Four cabinets of a coating line are set end to end on site and drawn together at the front of their bases. This part sits at the right-hand end of one base and takes the screw that pulls in the next.

- Datum: the plane where two cabinets meet, the front face of the base beams, and the floor.
- The beam is 50 mm high, with its top at 160 and corner radii of 5.
- The next cabinet has a block with an M8 thread. It begins at the joint plane, with its axis 8 in front of the beams and 135 above the floor.
- The screw is a cap screw M8 x 45 with a head 13 across, put in from this side. At least 16 of it must engage.
- Pull: 3.6 kN, to slide a 12 kN cabinet at a friction of 0.3.
- The bases may be slightly out of line.
- Yearly need: 18.

A short length of S235 flat bar, 40 x 16, does this job with one saw cut and one hole, and is welded to the front of the beam.

- **Height 40:** this is the flat part of a 50 mm beam face between its 5 mm radii, so the lug lies flush.
- **Depth 16:** the screw's axis, 8 mm out, runs through the middle. The 13 mm head clears the beam by 1.5 mm.
- **Length 25:** a 45 mm screw then has 20 mm left for the next cabinet's thread.
- **Hole 9:** it leaves an M8 screw 1 mm of play for bases that are not quite in line.

Under the head, 3600 N bears on a ring of 69 mm², or 52 N/mm². The pull also tries to tip the lug with 3600 x 8 = 29 N m. Only the top and bottom edges are welded: a bead at the left end would foul the screw's head, and one at the right end would hold the cabinets apart. On two welds 25 mm long with a throat of 3 mm, the tipping makes 46 N/mm² and the pull itself 24 N/mm² of shear, which S235 carries easily.

The part in OpenSCAD (millimetres):

```openscad
// Coupling lug.
// x = 0 is the end under the screw's head; the joint plane is at x = 25.
// y = 0 is the front face of the beam; z = 0 is 135 above the floor.

$fn = 96;

lug_w = 25;
lug_t = 16;
lug_h = 40;
corner_r = 2;
bore = 9;
eps = 0.01;

// Profile in YZ, extruded along X
rotate([90, 0, 90])
    difference() {
        linear_extrude(lug_w)
            translate([-lug_t / 2, 0])
                offset(r = corner_r)
                    square([lug_t - 2 * corner_r, lug_h - 2 * corner_r], center = true);

        translate([-lug_t / 2, 0, -eps])
            cylinder(d = bore, h = lug_w + 2 * eps);
    }
```
